The sheet panels of a control cabinet are held by M5 × 10 button screws through 2 mm sheet, and each screw needs a solid thread behind it that survives repeated removal. Fourteen of these pieces stand on a steel foot frame, with the screw 10 mm above the frame and the panel's inner face against the piece; five more are fixed to a removable cover's inner face, just under the roof, with the screw 10 mm from that face. They carry only panel weight and handling, are painted with their frames, and 3,800 are needed a year.

Both places put the screw 10 mm from the surface that the piece is fixed to. One shape can therefore serve all nineteen, which suits a part wanted by the thousand.

It is a 30 × 20 mm rectangle of 10 mm S235 plate with an M5 thread through its middle. The 20 mm width sets the screw at 10 mm whichever long edge is down, so it can't be welded on the wrong way round. S235 welds readily to the frame and the cover.

The screw has 8 mm left after the sheet, and the 10 mm thickness engages all of it. That is more than the 4.7 mm of an M5 nut, which helps a thread that is used at every service. The 30 mm edge gives the weld length away from the thread.

The outline is laser cut with 1 mm corners, then the hole is drilled and tapped.

The part in FreeCAD (millimetres):

```python
"""Lug, drawn lying flat: the screw runs along z through the middle, and the long edge that is welded on is at y = -10 or y = 10."""

import FreeCAD as App
import Part
from FreeCAD import Vector

LUG = (30, 20, 10)
LUG_Z = 10
Z = Vector(0, 0, 1)

length, width, t = LUG
corner = 1
m = 5

slab = Part.makeBox(length, width, t, Vector(-length / 2, -width / 2, 0))
upright = [e for e in slab.Edges if e.BoundBox.ZLength > t / 2]
slab = slab.makeFillet(corner, upright)

hole = Part.makeCylinder(m / 2, t + 2, Vector(0, LUG_Z - width / 2, -1), Z)

result = slab.cut(hole)
Part.show(result)
```
